Design the top clamping plate of a welding transformer. It presses two wound steel core loops, standing side by side, down on a cradle, and the transformer with its rectifier can be lifted by it. From the centre of the core's top face, the core measures 236 x 80 mm. The loops' outer corners are rounded to 32 mm, so the flat top ends 86 mm to each side. Four M10 screws rise past it from threads in the cradle, 130 mm to each side and 25 mm to front and rear. An M8 eye bolt with 13 mm of thread goes in the centre and must not touch the core. The unit weighs an estimated 89 kg; a second eye shares the lift, but assume that this one may carry it all. The plate sits inside a closed column in a damp workshop. One per machine makes 30 a year.

A flat plate does both jobs, clamping and lifting. S235 is cut to outline by laser, the centre hole is tapped M8, and zinc protects it from the damp.

- It is 290 x 100 mm. That covers the core with 10 mm over at front and rear, and leaves 9.5 mm of steel outside the 11 mm screw holes.
- The thickness is 19.05 mm. The eye bolt's 13 mm of thread ends 6 mm above the core, although the hole is tapped right through.
- With the whole unit on the eye, the plate bends between the screws: 873 N x 260 / 4 = 57 N·m. Across the tapped hole that gives 56,700 / (92 x 19.05² / 6) = 10 MPa, so the lift hardly loads it.
- Clamping loads it far more, as the screws pull 130 - 86 = 44 mm outside the core's flat top. Fully tightened, an M10 screw of class 8.8 pulls about 25 kN. Two at each end would bend the plate with 2 x 25,000 x 44 = 2,200,000 N·mm, or 395 MPa, and S235 yields at 235 MPa. Tighten the screws to 10 N·m only, with thread locker. At about 5 kN each they give 79 MPa, and their 20 kN together still far exceed the lift's 873 N.
- The screws pass outside both core loops. Plate, screws and cradle therefore form no closed turn round the flux.

CAD program (OpenSCAD, mm):

```openscad
// Core yoke.

$fn = 96;

eps = 0.01;

T19 = 19.05;
CLEAR_10 = 11;
YOKE_L = 290;
YOKE_W = 100;
YOKE_R = 4;
YOKE_SCREWS = [for (i = [1, -1], j = [1, -1]) [i * 260 / 2, j * 50 / 2]];

module drill(d, depth, places) {
    for (p = places)
        translate([p[0], p[1], -eps])
            cylinder(d = d, h = depth + 2 * eps);
}

module plate(size, t, radius) {
    linear_extrude(t)
        offset(r = radius)
            offset(delta = -radius)
                square(size, center = true);
}

difference() {
    plate([YOKE_L, YOKE_W], T19, YOKE_R);
    drill(CLEAR_10, T19, YOKE_SCREWS);
    drill(8, T19, [[0, 0]]);
}
```
